Ten screw heads around a turning robot joint need a removable cover that also keeps dirt from the seam. Along the axis from the seam face, the seat is 112 mm in diameter from 2.5 to 11.7 mm, behind a 115 mm rim; the heads lie flush at 7 mm, and the neighbouring 116 mm housing starts at 12 mm and turns relative to the seat at up to 30 rpm. The cover must not touch that housing, may reach 120 mm in diameter when fitted, and has to come off without opening the joint. It lives indoors among dust and water splashes, and 4,500 are needed each year.

To pass over a 115 mm rim and then grip a 112 mm seat, the cover has to stretch. A plain endless band of EPDM does this with no fastener, and compression moulding gives it a smooth, joint-free outside.

Its bore is moulded at 110 mm, 2 mm under the seat. The resulting 1.8% stretch holds it while the joint turns and presses it over the screw heads.

The band is 9.2 mm wide and fills the seat from the rim to its end. That leaves 0.3 mm before the turning housing, so the two don't rub. A 0.4 mm chamfer on the outer edge faces that gap.

The wall is 2.7 mm thick. Stretched in place, the band is about 117.3 mm in diameter and stands slightly proud of the housing, where a fitter can get hold of it.

CAD program (FreeCAD, mm):

```python
"""Large seam band."""

import FreeCAD as App
import Part
from FreeCAD import Vector

STRETCH = 0.02  # rubber bands and collars are moulded so much under their seats, 2 mm at most, and drawn as moulded
BAND_WALL = 2

r, mouth, rim = 58, 12, 2.5
skirt_r = r - BAND_WALL
skirt_end = mouth - 0.3


def moulded(seat_r):
    return seat_r - min(seat_r * STRETCH, 1)


def half_section(corners):
    points = [Vector(x, 0, z) for x, z in corners]
    return Part.Face(Part.makePolygon(points + points[:1]))


def band_profile():
    bore_r, band_r, chamfer = moulded(skirt_r), r - 0.3, 0.4
    return [
        (bore_r, rim),
        (band_r, rim),
        (band_r, skirt_end - chamfer),
        (band_r - chamfer, skirt_end),
        (bore_r, skirt_end),
    ]


def make_seam_band():
    return half_section(band_profile()).revolve(Vector(0, 0, 0), Vector(0, 0, 1), 360)


result = make_seam_band()
Part.show(result)
```
